Design the spring that presses a focuser's arm toward the lens. It sits round the arm's pivot, between a fixed hub and the arm. z runs along the pivot toward the arm.

Room: a ring-shaped space from z = 1 to 8, between a 19.6 mm hub nose and a 25.5 mm bore. The hub has a 2.1 mm hole at (-11, -2.4), going 3.2 mm down from z = 1. The arm has a 2.1 mm hole at (-2.4, -11), through from z = 8 to 10, with free space beyond. Both holes are countersunk to 2.6 mm on the coil's side.

Torque on the arm: about 0.44 N m at its rest stop, and no more than 0.56 N m after the lens has pushed it 6 degrees clockwise, seen from the arm's side. The coil must never grip the nose. The arm moves through part of this range each time a ring turns. It works from -20 °C, in some dew. 500 a year.

Little rise over 6 degrees means a soft spring wound far beforehand. The ring-shaped room suits a torsion coil with a leg along the axis at each end, bent from spring steel wire and blackened.

I choose 1.8 mm wire, 22 mm mean diameter and 1.75 turns, as fitted at the rest stop. The rate is about 206,000 × 1.8⁴ / (10.8 × 22 × 1.75) / 360 = 14.4 N mm a degree. It is wound 38 degrees at rest, of which about 4 are lost as the legs settle in their holes. Stiff legs would make that 0.49 N m at rest and 0.58 after 6 degrees. They yield a little, so I expect both to fall within 0.44 to 0.56 N m, to be tested. A spring made to its fitted shape would give no torque at rest, so the program draws the free shape: 1.75 - 38 / 360 = 1.644 turns, on a mean diameter of 22 × 1.75 / 1.644 = 23.4 mm. Free, the coil is 23.4 + 1.8 = 25.2 mm outside, and still goes into the 25.5 mm bore. Its legs then stand 0.7 mm outside the circle of the holes, so the fitter holds the coil central and presses each leg in by that much. Round legs in round holes cannot hold the coil central, so it leans on the nose, about a quarter turn from each leg. At the top each leg carries about 560 / 11.3 = 50 N square to its radius, and the nose pushes back as much. Between those two places the moment is then an even 560 N mm, and the bending stress 32 × 560 / (π × 1.8³) = 980 MPa. The coil may touch a little off those places, so I allow a fifth more, 1,180 MPa. That is 59% of the strength of the hardest drawn wire, about 2,000 MPa, and under the usual 70%, so the spring is made of that wire. The maker must still wind each spring once past its working range, and the test must show that it then keeps its torque.

The coil is left-hand, so the lens winds it tighter. Its inside shrinks from 20.2 to 20.0 mm, so it cannot grip the nose, but it does rub on one side. The torque must therefore be tested in both directions of swing. The spring is greased, for the rubbing and against dew, which blackening alone does not keep out. At 2 mm pitch the turns do not rub, and the coil takes 5.3 of the 7 mm.

CAD program (build123d, mm):

```python
"""Arm spring, drawn in its free shape. It is wound 38 degrees to fit at the arm's rest stop."""

from build123d import *

SPRING_WIRE, SPRING_R, SPRING_TURNS, SPRING_PITCH, SPRING_BEND_R = 1.8, 11, 1.75, 2, 2.4  # as fitted at the rest stop
SPRING_Z = 2.7
SPRING_LEG = 2.2
SPRING_PRELOAD = 38
# Unwound, the coil keeps its height and its length of wire
FREE_TURNS = SPRING_TURNS - SPRING_PRELOAD / 360
FREE_R, FREE_PITCH = SPRING_R * SPRING_TURNS / FREE_TURNS, SPRING_PITCH * SPRING_TURNS / FREE_TURNS

with BuildPart() as spring:
    with BuildLine() as wire:
        coil = add(Rot(Z=180) * Helix(FREE_PITCH, SPRING_TURNS * SPRING_PITCH, FREE_R, center=(0, 0, SPRING_Z), lefthand=True, mode=Mode.PRIVATE)).edge()
        for end, way in ((0, -1), (1, 1)):
            knee = TangentArc(coil @ end, (coil @ end) + ((coil % end) + Vector(0, 0, 1)) * (way * SPRING_BEND_R), tangent=(coil % end) * way)
            Line(knee @ 1, (knee @ 1) + (knee % 1) * SPRING_LEG)
    path = wire.wire()
    with BuildSketch(Plane(path @ 0, z_dir=path % 0)):
        Circle(SPRING_WIRE / 2)
    sweep(path=path, is_frenet=True)

result = spring.part
```
